- One of two folding blades of a drone's propeller that turns clockwise seen from above.
- It pivots on a 5 mm post, 11.5 mm from the rotor's axis, between hub plates 6.2 mm apart. Two disc springs take 0.7 mm of that height.
- A bridge 6.4 mm wide and 17.6 mm long stands across the hub's middle.
- It must fold by about 100 degrees either way.
- The next rotor's axis is 422 mm away at the height of the blades.
- Each rotor lifts 9 N at 3,600 rpm, 16 N at 4,800 and 27 N at 6,200, the top speed.
- Both blades of a rotor must match in weight.
- Outdoors, -10 to +40 °C.
- 2,000 a year.

A large disc saves power, so the tip reaches 187 mm from the axis. That leaves 48 mm to the next disc.

The blade is twisted, because its inner part moves more slowly: 23 degrees at 45 mm radius, 11 degrees at the tip. It thins from 3.7 to 1.6 mm over that length, which keeps the mass near the hub. The last 5 mm turn up by 2 mm.

At about 16 g, centred some 80 mm out, it pulls with 0.016 x 0.08 x 649² = 540 N at top speed. The eye is 14 mm across and 5.5 mm thick with a 5.2 mm hole, so its net section sees 11 MPa. With bending from thrust I estimate 43 MPa, still to be tested.

Moulded PA6-GF30 gives the twisted shape repeatably, and blades are then paired by weight. The trailing edge is 0.6 mm thick so that it fills. The gate is on the eye's inner end, away from the aerofoil.

The part in CadQuery (millimetres):

```python
"""Blade CW. The origin lies on the pivot's axis, 11.5 mm out from the rotor's, at the middle of the eye's thickness; x runs out along the blade and z up."""

import math
import cadquery as cq


def tan(degrees):
    return math.tan(math.radians(degrees))


DRAFT = 2
BLADE_POST = 5
BLADE_PIVOT, ROOT_D, ROOT_T, BLADE_PLAY, CAMBER = 11.5, 14, 5.5, 0.2, 0.03
BLADE_EDGE = 0.6  # the melt does not fill a trailing edge of 0.3
ROOT_CHAMFER, ROOT_BLEND = (1.3, 0.75), 18  # the eye's rim runs down to the shank, whose oval turns into the aerofoil over this length
SHANK = [(14.5, 6.2, -6.2, 0, 4.5, 0), (21, 6.8, -7.4, 6, 4.5, -0.1), (27, 9.8, -11.5, 15, 4.4, -0.4), (33, 14, -17.5, 21, 4.2, -0.6), (39, 16.7, -22, 23, 3.9, -0.7),
         (45, 18, -24.5, 23, 3.7, -0.8)]
SPAN = [SHANK[-1], (80, 16, -20.5, 18.5, 3.1, -0.8), (114, 14, -17, 15, 2.6, -0.8), (148, 11.8, -13.7, 12.7, 2.1, -0.8), (182, 9.5, -10.7, 11, 1.6, -0.8)]
WINGLET = [SPAN[-1], (184.5, 9.2, -10.5, 11, 1.6, -0.3), (187, 8.5, -10.3, 11, 1.6, 1.2)]
BLADE_GATE, GATE_PAD = 3.8, 0.1  # the gate, 70% of the eye's thickness, is cut off on a pad this far proud of the eye's back


def spun(profile):
    """A body of revolution about z, from its (radius, z) outline."""
    return cq.Workplane("XZ").polyline(profile).close().revolve(360, (0, 0), (0, 1))


def mean_line(row, f):
    """A point of a blade's camber line; f is 0 at the leading edge and 1 at the trailing edge."""
    radius, lead, trail, pitch, _, lift = row
    y = lead + (trail - lead) * f
    return cq.Vector(radius - BLADE_PIVOT, y, lift + y * tan(pitch) + 4 * CAMBER * (lead - trail) * f * (1 - f) * min(pitch / 10, 1))


CHORD_SPOTS = [(k / 6) ** 2 for k in range(7)]
FULLNESS = (0, 0.46, 0.81, 0.99, 0.93, 0.62, 0)  # NACA four-digit thickness
ROOT_FULLNESS = (0, 0.5, 0.85, 0.99, 1, 0.95, 0.55)


def blade_skin(row, side):
    """The upper (1) or lower (-1) curve of a section, from its round nose back."""
    foil = min((row[0] - SHANK[0][0]) / ROOT_BLEND, 1)
    heights = [foil * (row[4] * k + BLADE_EDGE * f ** 2) + (1 - foil) * row[4] * oval for f, k, oval in zip(CHORD_SPOTS, FULLNESS, ROOT_FULLNESS)]
    points = [mean_line(row, f) + cq.Vector(0, 0, side * height / 2) for f, height in zip(CHORD_SPOTS, heights)]
    return cq.Edge.makeSpline(points, parameters=list(range(len(points))))


def aerofoil(row):
    upper, lower = blade_skin(row, 1), blade_skin(row, -1)
    return cq.Wire.assembleEdges([upper, cq.Edge.makeLine(upper.endPoint(), lower.endPoint()), lower])


def blade_root():
    """The eye, drafted both ways from its middle."""
    r, bore, half, (run, drop) = ROOT_D / 2, (BLADE_POST + BLADE_PLAY) / 2, ROOT_T / 2, ROOT_CHAMFER
    upper = [(r - (half - drop) * tan(DRAFT), half - drop), (r - run, half), (bore, half)]
    return spun([*[(x, -z) for x, z in reversed(upper)], (r, 0), *upper])


def make_blade_ccw():
    blade = blade_root()
    for rows in (SHANK, SPAN, WINGLET):
        blade = blade.union(cq.Workplane(obj=cq.Solid.makeLoft([aerofoil(row) for row in rows])))
    gate = (
        cq.Workplane("YZ", origin=(-ROOT_D / 2 - GATE_PAD, 0, 0))
        .circle(BLADE_GATE / 2)
        .extrude(ROOT_CHAMFER[0])
    )
    return blade.union(gate)


result = make_blade_ccw().mirror("XZ")
```
